- Seats the right half of a carriage rail and its drive rack on a welded bridge.
- Datum: the bridge's midline is y = 0; x starts at mid-span and the pad ends at 2,400.
- Below: a girder top from y = −325 to −175.
- Rail: 28 mm wide, centred on y = −250, M8 screws every 80 mm.
- Rack: back at y = −209, teeth toward +y, ending at x = 2,300. M6 screws at y = −200, every 125 mm from x = 112.5; 6 mm dowels at x = 175, 425 and 2,175.
- The pinion's tips reach y = −189, and it overhangs the rack by 1 mm toward the seat.
- Rail and rack each need a side to be pushed against, true to 0.02 mm.
- Drive force 2.1 kN for each of two carriages. 20 a year.

Rail and rack must run parallel, so one pad carries both, and one rib between them is the shoulder for both. The rib runs from y = −236, the rail's side, to −209, the rack's back, and stands 5 mm high. One milling set-up then fixes their distance.

The pad is S235 flat, 90 mm wide. It is welded to the girder with stock on top, stress relieved with the bridge, and milled to a 12 mm seat, because welding would bend a finished one. An M8 thread gets its full depth here, which the girder's wall alone could not give.

The edge toward the pinion is cut back to y = −192 over a depth of 3 mm. The overhanging teeth then pass 3 mm from a machined wall, not beside a raw edge. The dowels carry the drive force if the screws slip.

The part in build123d (millimetres):

```python
"""Front pad. Here x = 0 is the pad's middle, 1,200 mm from mid-span; y = 0 is the bridge's midline, and z = 0 the girder's top."""

from build123d import *

RAIL = {30: (28, 26, 80, 8, 14, 12), 20: (20, 17.5, 60, 5, 9.5, 8.5)}  # ISO 12090: width, height, pitch, screw, counterbore and its depth
RACK_DOWEL = (6, 32)
RACK_L = {"X": 2000, "Y": 4000, "Z": 1800}
RACK_PITCH = 125
RACK_HOLE = 9
RACK_DOWELS = {"X": (875,), "Y": (125, 1875), "Z": (750,)}
PAD = 12
REBATE = (8, 3)  # along a rack's seat, where the pinion overhangs it: its wall from the screws, and its depth
SHOULDER = 5
GIRDER_Y = 250
Y_RAILS, FRONT_PAD, Y_RACK_BACK, Y_RACK_X = (3600, 1200), (-281, -191), -209, 300  # the rail's two butted lengths; the pad's edges in y; the rack's back in y, and its middle from mid-span
Y_PAD_L = sum(Y_RAILS) / 2  # this pad is one of two such lengths, butt-welded at mid-span
DOWN = (Align.CENTER, Align.CENTER, Align.MAX)


def row(length, pitch):
    count = int((length - pitch / 2) // pitch) + 1
    return [(k - (count - 1) / 2) * pitch for k in range(count)]


def holes(d, spots, face=Location(), depth=None):
    """Holes from a face inward, or right through."""
    with Locations(*[face * Pos(*spot) for spot in spots]):
        if depth:
            Cylinder(d / 2, depth, align=DOWN, mode=Mode.SUBTRACT)
        else:
            Hole(d / 2)


def block(size, at, corner=0, mode=Mode.ADD):
    """A box that stands on a point, with its upright edges chamfered."""
    with BuildSketch(Plane(at)) as outline:
        Rectangle(*size[:2])
        if corner:
            chamfer(outline.vertices(), corner)
    extrude(outline.sketch, size[2], mode=mode)


def slab(x, y, z, mode=Mode.ADD):
    """A box between two values on each axis."""
    block((x[1] - x[0], y[1] - y[0], z[1] - z[0]), (sum(x) / 2, sum(y) / 2, z[0]), mode=mode)


def ribbed_pad(length, edges, rib, seat=PAD, rise=SHOULDER):
    """A seat along x between two edges, and the rib between two y that is its shoulder."""
    ends = (-length / 2, length / 2)
    slab(ends, edges, (0, seat))
    slab(ends, rib, (seat, seat + rise))


def rebate(length, edges, seat=PAD):
    """Takes the raw edge of a pad out of the pinion's way."""
    slab((-length / 2, length / 2), edges, (seat - REBATE[1], seat), Mode.SUBTRACT)


def rail_holes(size, length, y=0):
    return [(x, y) for x in row(length, RAIL[size][2])]


def rack_holes(axis, middle=0, y=0):
    return [(middle + x, y) for x in row(RACK_L[axis], RACK_PITCH)]


def rack_dowels(axis, middle=0, y=0):
    return [(middle + side * x, y) for x in RACK_DOWELS[axis] for side in (-1, 1)]


FRONT_RIB, FRONT_REBATE = (RAIL[30][0] / 2 - GIRDER_Y, Y_RACK_BACK), (Y_RACK_BACK + RACK_HOLE + REBATE[0], FRONT_PAD[1])


def on_front_pad(spots, end):
    """Those of the Y rack's holes that fall on the pad at one end."""
    return [(x - end * Y_PAD_L / 2, y) for x, y in spots("Y", Y_RACK_X, Y_RACK_BACK + RACK_HOLE) if end * x > 0]


end = 1

with BuildPart() as part:
    ribbed_pad(Y_PAD_L, FRONT_PAD, FRONT_RIB)
    rebate(Y_PAD_L, FRONT_REBATE)
    holes(8, rail_holes(30, Y_PAD_L, -GIRDER_Y))
    holes(6, on_front_pad(rack_holes, end))
    holes(RACK_DOWEL[0], on_front_pad(rack_dowels, end))

result = part.part
```
